- Holds an encoder's lamp below a glass disc and its sensor board above, on the back of a motor.
- Datum: the motor's rear face, z = 0, and shaft axis; the lamp lies on +x.
- Disc: 28 across, z = 8.8 to 9.8, already fitted on a 12 mm hub.
- Sensor board: 48 across, underside at z = 12.9, 1.5 holes at (15.5, 15.5) and (-15.5, -15.5).
- Lamp: at x = 11.5, flange 5.4, top at z = 7.2. Its board, 11 x 15, has its top at z = 1.2 and 1.5 holes at (13.5, ±5.5). Two 0.8 pins link the boards at (17.3, ±2.5).
- Two brass sleeves, 4.48 across, at (0, ±19.5), stand in the motor's face, take the screws' load and must stand within 0.02 of their place to the sensor.
- Screw heads, 7 across, stand on the face at radius 41, at 30°, 120°, 210° and 300°.
- About 100 °C. 50,000 a year.

The disc is already on the shaft when the head arrives, and must end up between lamp and sensor. So the carrier is a C that slides in sideways. Its mouth is a little over 29 wide for the disc, and the deck has a 15 mm slot for the hub.

It travels along the line at -15°, midway between two screw heads. They leave 2 x 41 x sin 45° - 7 = 51 mm, enough for the 46 mm ring and the 48 mm board.

Glass-filled PBT stays stiff at 100 °C and moulds in a straight-opening tool parted at the deck's underside. The outer ring wall is 1.9 to 2.2 thick and the deck 1.8.

The sleeve holes are wider than the sleeves by 0.04 to 0.18 a side. Position therefore comes from a jig, and adhesive fills the rest. A hood round the lamp shades it up to z = 6, and 1.4 pegs locate both boards.

CAD program (build123d, mm):

```python
"""Encoder carrier. C-shaped, so that it slides in past the disc; the deck carries the lamp."""

from build123d import *

TIE_ANGLE = 30
FLANGE_L = 9
FRAME_L = 86
HOUSING_Z, HOUSING_L = FLANGE_L + FRAME_L, 41.2
REAR_Z = HOUSING_Z + HOUSING_L
SLEEVE_SEAT_D = 4.5
WALL = 2
BOARD_T = 1.6
CODE_HUB_Z = 134
CODE_HUB_D = 12
CODE_HUB_L = 11
CODE_DISC_D = 28
CODE_DISC_T = 1
TRACK_R = 11.5
OPTICAL_GAP, RETICLE, SENSOR = 0.4, (5, 6, 0.5), (6.5, 8, 2.2)
RETICLE_Z = CODE_HUB_Z + CODE_HUB_L + CODE_DISC_T + OPTICAL_GAP
CARRIER_D, CARRIER_SCREW_R, CARRIER_BOSS_D, DECK_Z, DECK_T = 46, 19.5, 7.6, 1.2, 1.8
CARRIER_H = RETICLE_Z + RETICLE[2] + SENSOR[2] - REAR_Z
SLEEVE_D = SLEEVE_SEAT_D - 0.02
HOOD_D, HOOD_BORE, HOOD_L = 7.8, 5.6, 4.8
MOUTH_ANGLE = TIE_ANGLE - 45
BOARD_PEGS = ((15.5, 15.5), (-15.5, -15.5))
LAMP_PEGS = ((13.5, 5.5), (13.5, -5.5))
LAMP_PINS = ((17.3, 2.5), (17.3, -2.5))
BOARD_PEG_D = 1.4
UP = (Align.CENTER, Align.CENTER, Align.MIN)


def half_section(*corners, rounded=()):
    """A turned outline from (diameter, z) corners; those at the heights in rounded get R1."""
    with BuildSketch(Plane.XZ) as section:
        with BuildLine():
            Polyline(*[(d / 2, z) for d, z in corners], close=True)
        make_face()
        if rounded:
            fillet([v for v in section.vertices() if any(abs(v.Y - z) < 0.001 for z in rounded)], 1)
    return section.sketch


def carrier_holes():
    with BuildPart() as holes:
        with PolarLocations(CARRIER_SCREW_R, 2, 90):
            Cone(SLEEVE_D / 2 + 0.18, SLEEVE_D / 2 + 0.04, CARRIER_H, align=UP)
    return holes.part


rise, deck = CARRIER_H - DECK_Z, Plane.XY.offset(DECK_Z)
with BuildPart() as carrier:
    inside = CARRIER_D - 2 * WALL - 0.4
    revolve(half_section((inside, 0), (CARRIER_D, 0), (CARRIER_D, DECK_Z), (CARRIER_D - 0.3, CARRIER_H),
                         (inside + 0.3, CARRIER_H), (inside, DECK_Z)), Axis.Z)
    with BuildSketch(deck) as bosses:
        with PolarLocations(CARRIER_SCREW_R, 2, 90):
            Circle(CARRIER_BOSS_D / 2)
            Rectangle(2.6, CARRIER_BOSS_D, align=(Align.MIN, Align.CENTER))
        Circle(CARRIER_D / 2 - 0.05, mode=Mode.INTERSECT)
    extrude(amount=rise, taper=0.8)
    extrude(bosses.sketch, amount=-DECK_Z)
    with BuildSketch(deck):
        Circle(CARRIER_D / 2 - 1)
        with PolarLocations(CARRIER_D / 2, 1, MOUTH_ANGLE + 180):
            SlotCenterToCenter(CARRIER_D, CODE_HUB_D + 3, mode=Mode.SUBTRACT)
    extrude(amount=DECK_T)
    with BuildSketch(deck.offset(rise)):
        with PolarLocations(CODE_HUB_D, 1, MOUTH_ANGLE + 180):
            Rectangle(CARRIER_D, CODE_DISC_D + 1.6, align=(Align.MIN, Align.CENTER))
    mouth = extrude(amount=-rise, taper=1, mode=Mode.SUBTRACT)
    extrude(mouth.faces().sort_by(Axis.Z)[0], amount=DECK_Z, mode=Mode.SUBTRACT)
    with BuildSketch(deck):  # the lamp's hood
        with Locations((TRACK_R, 0)):
            Circle(HOOD_D / 2)
    extrude(amount=HOOD_L, taper=1)
    with BuildSketch(deck):
        with Locations((TRACK_R, 0)):
            Circle(HOOD_BORE / 2)
        with Locations(*LAMP_PINS):
            Circle(0.7)
    extrude(amount=HOOD_L, taper=1, mode=Mode.SUBTRACT)
    add(carrier_holes(), mode=Mode.SUBTRACT)
    for plane, pegs, length in ((deck, LAMP_PEGS, -1), (deck.offset(rise), BOARD_PEGS, BOARD_T)):
        with BuildSketch(plane):
            with Locations(*pegs):
                Circle(BOARD_PEG_D / 2)
        extrude(amount=length, taper=1)

result = carrier.part
```
